Where a heating coil's bare copper leg enters a plastic housing, this part keeps the two apart; the leg runs hotter than the plastic can stand. The user pushes the leg in from the front by feel.

Take the nose face and the centre of the housing's hole as datum. The hole is 8.2 mm across in a 2.5 mm wall. Behind the wall, two cheeks 11.2 mm apart stand above and below, and a fixed bar crosses 16 mm back. The leg is up to 4 mm thick and, once clamped, a 4 mm one lies 0.25 mm off the hole's centre. Glue may be used, but the part must not come out through the nose if the glue lets go. The volume is 20,000 a year.

Heat rules out plastics, and metal would carry it into the wall, so I choose steatite, pressed along the bore and fired. Fired sizes wander, which means clearance everywhere and glue instead of a press fit.

An 8 mm neck, 3.1 long, passes through the wall. Behind it the body grows to 11 mm, and that shoulder cannot leave through an 8.2 mm hole. The whole bush is 15.75 long, 0.25 short of the bar, so it cannot slip back either. The bore is 4.8 mm: with a 4 mm leg lying 0.25 off centre, 0.15 is still free on the tight side. A 60 degree countersink, 6.2 mm wide, guides the leg in and leaves a 0.6 mm land inside the chamfered front rim. I would not open it further in a brittle material.

The model, in CadQuery:

```python
"""Bush."""

import cadquery as cq

FIT = 0.25  # gap between the bush's rear end and the bar
BUSH_D = 8
BUSH_BORE = 4.8
BUSH_BODY_D, BUSH_NECK_L = 11, 3.1
TERMINAL_X = -20
MOUTH_ANGLE = 60
CARRIER_T = 4

bush = (
    cq.Workplane("XY")
    .circle(BUSH_D / 2)
    .extrude(-BUSH_NECK_L)
    .faces("<Z")
    .workplane()
    .circle(BUSH_BODY_D / 2)
    .extrude(-TERMINAL_X - CARRIER_T - BUSH_NECK_L - FIT)
    .faces(">Z or <Z")
    .edges()
    .chamfer(0.3)
    .faces(">Z")
    .workplane()
    .cskHole(BUSH_BORE, 2 * (BUSH_D / 2 - 0.9), MOUTH_ANGLE)
)

result = bush
```
